The rear of a small towing vehicle needs a floor that carries two fixed wheels below and a tow-pin frame above. Datum: tow-pin axis, x forward, z from the ground.

- Side walls: inner faces at y ±166. Their rear edges run through (x −171, z 166), (−210, 114) and (−184, 77); stay inside them.
- Bulkhead: rear face at x +65.
- Wheel brackets: top faces at z 125, M8 bolts at x ±40, y ±90 and ±150.
- Pin frame: stands on the floor, shares the bolts at y ±90, and has a 50 mm ring passing down on the axis.
- A 6 × 25 mm cross rib will be welded underneath at x −61.
- Loads: up to 450 N on one wheel; 400 N rearward pull at z 312.
- The floor becomes part of a welded, powder-coated steel body, used indoors.
- 300 a year.

The pull acts 183 mm above the floor's top, so the pin frame rocks it with 400 × 0.183 = 73 N m. Over bolt rows 80 mm apart that is about 915 N up on one row and down on the other. The floor must resist bending across its width.

I use 4 mm S235, laser-cut and bent once, because it welds directly to the steel walls and needs no tool of its own. The plate is 332 mm wide and runs from the bulkhead to x −200. There it turns down into a lip that ends 26 mm below the top face and stiffens the free rear edge. The inside bend radius is 4 mm.

Eight 9 mm holes give the M8 bolts 1 mm to find both bracket and frame. The central hole is 62 mm, which leaves 6 mm round the ring for welding error. Two 16 × 10 mm notches are cut in the lip's lower edge.

The part in CadQuery (millimetres):

```python
"""Tail floor, in the vehicle's frame: x = 0 is at the drive axle, and the tow-pin axis is at x = PIN_X; z is from the ground."""

import cadquery as cq

WIDTH = 340
WALL = 4  # sides, bulkheads and floors
INSIDE = WIDTH / 2 - WALL
BAY_REAR = -713
TAIL_FLOOR_Z = 125
TAIL_FLOOR_END, TAIL_LIP_Z = -982, 103
LIP_NOTCH, LIP_NOTCH_Y = (16, 10), 50
PIN_X = -782
PIN_WAY = 62
REAR_WHEEL_Y = 120
REAR_WHEEL_HOLES = (80, 60)


def grid(pitch, about=(0, 0)):
    return [(about[0] + i * pitch[0] / 2, about[1] + j * pitch[1] / 2) for i in (-1, 1) for j in (-1, 1)]


REAR_WHEEL_BOLTS = [p for s in (-1, 1) for p in grid(REAR_WHEEL_HOLES, (PIN_X, s * REAR_WHEEL_Y))]

floor = (
    cq.Workplane("XZ")
    .moveTo(BAY_REAR - WALL, TAIL_FLOOR_Z + WALL)
    .lineTo(TAIL_FLOOR_END + 2 * WALL, TAIL_FLOOR_Z + WALL)
    .tangentArcPoint((TAIL_FLOOR_END, TAIL_FLOOR_Z - WALL), relative=False)
    .lineTo(TAIL_FLOOR_END, TAIL_LIP_Z)
    .lineTo(TAIL_FLOOR_END + WALL, TAIL_LIP_Z)
    .lineTo(TAIL_FLOOR_END + WALL, TAIL_FLOOR_Z - WALL)
    .tangentArcPoint((TAIL_FLOOR_END + 2 * WALL, TAIL_FLOOR_Z), relative=False)
    .lineTo(BAY_REAR - WALL, TAIL_FLOOR_Z)
    .close()
    .extrude(INSIDE, both=True)
)

floor = (
    floor.faces(">Z")
    .workplane(origin=(0, 0, 0))
    .pushPoints(REAR_WHEEL_BOLTS)
    .hole(9, 2 * WALL)
)
floor = (
    floor.faces(">Z")
    .workplane(origin=(0, 0, 0))
    .pushPoints([(PIN_X, 0)])
    .hole(PIN_WAY, 2 * WALL)
)

notches = (
    cq.Workplane("YZ", origin=(TAIL_FLOOR_END, 0, TAIL_LIP_Z))
    .pushPoints([(-LIP_NOTCH_Y, 0), (LIP_NOTCH_Y, 0)])
    .rect(LIP_NOTCH[0], 2 * LIP_NOTCH[1])
    .extrude(WALL)
    .edges("|X")
    .fillet(WALL)
)

result = floor.cut(notches)
```
